- Carries the sliding shaft of an emergency handwheel on an actuator. Distances run outward from the joint face with the gear case.
- Case: bore 76 mm, 10 deep; four M6 threads at ±42 mm both ways.
- Shaft: 19.94 mm, turned by hand, slides 11 mm. Its 48 mm collar rests through a 3 mm washer on a floor wanted at 32.
- A spring plate, 60 mm across, moves with the shaft between 9 and 25. Its arm, 10 mm wide, reaches 46 mm above the axis.
- Lock pin: vertical, at 57. 5.94 mm across under a 9.8 mm collar, which rests 16 mm above the axis, with a spring over it. An M12 guide, 10 mm long, with an O-ring of 9.5 × 1.8 under its head, closes the top at 45.
- The handwheel's hub comes in to 82.
- Load: 160 N at the grip, 180 mm out when the shaft is pushed in for cranking.
- Grease inside, flooding outside. 400 a year.

Loads are small: 160 N at the grip puts 160 × 148 / 44 = 540 N on the mouth of the shaft's bore. Tightness and alignment matter more. A356, sand cast with 1.5° of draft, suits the shape and number; the bores are machined.

A 75.94 mm spigot centres it on the case, and a face O-ring lies inside the four screws. A 64 mm room runs to the floor at 32. A slot, 12 mm wide, lets the spring plate's arm travel. Outside that slot the wall is only about 2.2 mm.

The shaft runs directly in a 20 mm bore, 44 mm long and greased. Its O-ring groove lies near the mouth, beyond the lock pin, so the pin's grooves in the shaft stay in the grease. The nose ends at 76, 6 mm short of the handwheel.

A boss on top takes the lock pin: a 6 mm bore, a 10.2 mm spring room whose floor stops the collar, the M12 thread and a recess for the guide's O-ring.

The part in FreeCAD (millimetres):

```python
"""Hand housing. Origin: the middle of its joint face."""

import math
import FreeCAD as App
import Part
from FreeCAD import Vector

HAND_FLANGE_R = 58
HAND_EAR = 42
HAND_FACE = 148  # the joint face, from the axis of the actuator's column; HAND_SEAL_X, BELL_X and LOCK_X run from that axis too
HAND_FLANGE_T = 8
HAND_DRUM_R, HAND_DRUM_L, HAND_NOSE_FLATS, HAND_NOSE_L = 49, 41, 46, 76  # from the housing's joint face
HAND_SPIGOT, HAND_SPIGOT_L, HAND_ROOM = 76, 9, 64
HAND_SEAL_X = 221  # at the mouth of the nose: the journal and its lock grooves lie behind it, in the grease
HAND_SHAFT_D = 20
BELL_X = 159
BELL_L = 18
HAND_WASHER_T = 3
ROD_Z = 41
ROD_SLOT = 12
HAND_FLOOR = BELL_X + BELL_L + HAND_WASHER_T - HAND_FACE
LOCK_X = 205
LOCK_BOSS_Z = 45
GUIDE_SEAL = (12.5, 2.5)
LOCK_SEAT = 16
LOCK_GUIDE_L = 10
CLEARANCE = {3: 3.4, 4: 4.5, 5: 5.5, 6: 6.6, 8: 9, 10: 11, 12: 13.5, 14: 15.5, 20: 22}  # ISO 273
DRAFT = 1.5  # degrees, on cast walls
SLOPE = math.tan(math.radians(DRAFT))
SPOT_FACE = 1.6  # depth of a screw head's seat in a cast face
CORD_GROOVE = {1.8: (1.4, 2.5), 2.65: (2.1, 3.6), 3.55: (2.8, 4.8)}  # ISO 3601-2: depth and width in a round, by the O-ring's cord
X, Z = Vector(1, 0, 0), Vector(0, 0, 1)
ACROSS_X = App.Rotation(Vector(1, 1, 1), 120)  # turns x, y, z to y, z, x


def polar(r, angle):
    return Vector(r * math.cos(math.radians(angle)), r * math.sin(math.radians(angle)), 0)


def corners(u, v):
    return [(a * u, b * v) for a, b in ((1, 1), (-1, 1), (-1, -1), (1, -1))]


HAND_SCREWS = corners(HAND_EAR, HAND_EAR)
HAND_HOLES = CLEARANCE[6], HAND_FLANGE_T + SPOT_FACE
HAND_SPOT_FACES = 12, SPOT_FACE
GUIDE_TAP = 12, LOCK_GUIDE_L + 3
SPRING_ROOM, LOCK_BORE = (10.2, LOCK_BOSS_Z - LOCK_SEAT), (6, LOCK_BOSS_Z - 7)
HAND_GROOVE = 98, 105.2, 2


def outline(points):
    """A closed wire; a third number rounds that corner."""
    places = [Vector(point[0], point[1], 0) for point in points]
    ends, arcs = [], []
    for k, point in enumerate(points):
        corner = places[k]
        if len(point) == 2:
            ends.append((corner, corner))
            arcs.append(None)
            continue
        r = point[2]
        back = (places[k - 1] - corner).normalize()
        ahead = (places[(k + 1) % len(places)] - corner).normalize()
        half = back.getAngle(ahead) / 2
        start = corner + back * (r / math.tan(half))
        end = corner + ahead * (r / math.tan(half))
        middle = corner + (back + ahead).normalize() * (r / math.sin(half) - r)
        ends.append((start, end))
        arcs.append(Part.Arc(start, middle, end).toShape())
    edges = []
    for k, arc in enumerate(arcs):
        edges.append(Part.LineSegment(ends[k - 1][1], ends[k][0]).toShape())
        if arc:
            edges.append(arc)
    return Part.Wire(edges)


def turned(points):
    """Revolves a half section of (along, radius) points about X."""
    return Part.Face(outline(points)).revolve(Vector(0, 0, 0), X, 360)


def drafted(foot, top, start, end):
    """A solid along X from one outline to another."""
    solid = Part.makeLoft([foot, top.translated(Vector(0, 0, end - start))], True, True)
    solid.Placement = App.Placement(Vector(start, 0, 0), ACROSS_X)
    return solid


def eared(r, places, ear):
    """A round flange that runs out along tangents into an ear at each place."""
    edges = []
    for u, v in places:
        place = Vector(u, v, 0)
        way = math.degrees(math.atan2(v, u))
        spread = math.degrees(math.acos((r - ear) / place.Length))
        a, b = place + polar(ear, way - spread), place + polar(ear, way + spread)
        edges += [
            Part.LineSegment(polar(r, way - spread), a).toShape(),
            Part.Arc(a, place + polar(ear, way), b).toShape(),
            Part.LineSegment(b, polar(r, way + spread)).toShape(),
            Part.Arc(polar(r, way + spread), polar(r, way + 45), polar(r, way + 90 - spread)).toShape(),
        ]
    return Part.Wire(edges)


def hexagon(flats, r):
    """A hexagon with rounded corners."""
    points = [polar(flats / math.sqrt(3), 60 * k) for k in range(6)]
    return outline([(point.x, point.y, r) for point in points])


def pierce(d, depth, place, way):
    """A hole's tool, from a place on a face that looks that way."""
    return Part.makeCylinder(d / 2, depth, place, way * -1)


def hand_casting():
    """The handwheel housing's outside, drafted from its joint face."""
    flange = HAND_HOLES[1]
    drum = HAND_DRUM_R + SLOPE * (HAND_DRUM_L - flange)
    end = LOCK_X - HAND_FACE + 11

    draft = SLOPE * flange
    housing = drafted(eared(HAND_FLANGE_R, HAND_SCREWS, 9), eared(HAND_FLANGE_R - draft, HAND_SCREWS, 9 - draft), 0, flange)
    housing = housing.makeFillet(1, [e for e in housing.Edges if e.CenterOfMass.x > flange - 0.01])
    housing = housing.fuse(turned([(0, 0), (0, drum + 5), (flange, drum + 5), (flange, drum, 4), (HAND_DRUM_L, HAND_DRUM_R, 1.5), (HAND_DRUM_L, 0)])).removeSplitter()

    draft = SLOPE * (HAND_NOSE_L - HAND_DRUM_L)
    nose = drafted(hexagon(HAND_NOSE_FLATS + 1, 4), hexagon(HAND_NOSE_FLATS + 1 - 2 * draft, 4 - draft), HAND_DRUM_L, HAND_NOSE_L)
    housing = housing.fuse(nose).removeSplitter()
    # the nose's foot, without the drum's rim
    housing = housing.makeFillet(3, [e for e in housing.Edges if abs(e.CenterOfMass.x - HAND_DRUM_L) < 0.01 and e.Length < 30])
    housing = housing.makeFillet(1.5, [e for e in housing.Edges if e.CenterOfMass.x > HAND_NOSE_L - 0.01])

    boss = Part.Face(outline([(2, -12.5), (end, -10.5, 6), (end, 10.5, 6), (2, 12.5)])).extrude(Vector(0, 0, LOCK_BOSS_Z))  # the lock pin's boss
    housing = housing.fuse(boss).removeSplitter()
    # where the boss's walls meet the nose and the drum's end
    creases = []
    for e in housing.Edges:
        p = e.valueAt((e.FirstParameter + e.LastParameter) / 2)
        low = p.z < 30 or (p.x < HAND_DRUM_L + 0.01 and p.z < LOCK_BOSS_Z - 0.1)
        if low and boss.isInside(p, 0.001, True):
            creases.append(e)
    return housing.makeFillet(2, creases)


housing = hand_casting()
housing = housing.fuse(turned([(-HAND_SPIGOT_L, 0), (-HAND_SPIGOT_L, HAND_SPIGOT / 2 - 0.03, 1), (0, HAND_SPIGOT / 2 - 0.03), (0, 0)])).removeSplitter()

inner, outer, depth = HAND_GROOVE
seal_groove = Part.makeCylinder(outer / 2, depth, Vector(0, 0, 0), X).cut(Part.makeCylinder(inner / 2, depth, Vector(0, 0, 0), X))

mouth, room = Vector(-HAND_SPIGOT_L, 0, 0), HAND_SPIGOT_L + HAND_FLOOR
floor = Vector(HAND_FLOOR, 0, 0)
rod_slot = Part.makeBox(room, ROD_SLOT, ROD_Z - HAND_SHAFT_D, Vector(-HAND_SPIGOT_L, -ROD_SLOT / 2, HAND_SHAFT_D))
rod_slot = rod_slot.fuse(Part.makeCylinder(ROD_SLOT / 2, room, Vector(-HAND_SPIGOT_L, 0, ROD_Z), X)).removeSplitter()

cord_depth, cord_width = CORD_GROOVE[1.8]
lock = Vector(LOCK_X - HAND_FACE, 0, LOCK_BOSS_Z)

tools = [
    seal_groove,
    Part.makeCylinder(HAND_ROOM / 2, room, mouth, X),
    rod_slot,  # for the spring plate's arm
    Part.makeCylinder(HAND_SHAFT_D / 2, HAND_NOSE_L - HAND_FLOOR, floor, X),
    Part.makeCone(HAND_SHAFT_D / 2 + 1, HAND_SHAFT_D / 2, 1, floor, X),
    Part.makeCylinder(HAND_SHAFT_D / 2 + cord_depth, cord_width, Vector(HAND_SEAL_X - HAND_FACE - cord_width / 2, 0, 0), X),
]
for hole in (GUIDE_SEAL, LOCK_BORE, SPRING_ROOM, GUIDE_TAP):
    tools.append(pierce(*hole, lock, Z))
for hole in (HAND_HOLES, HAND_SPOT_FACES):
    for y, z in HAND_SCREWS:
        tools.append(pierce(*hole, Vector(HAND_FLANGE_T + SPOT_FACE, y, z), X))

for tool in tools:
    housing = housing.cut(tool)

result = housing.removeSplitter()
Part.show(result)
```
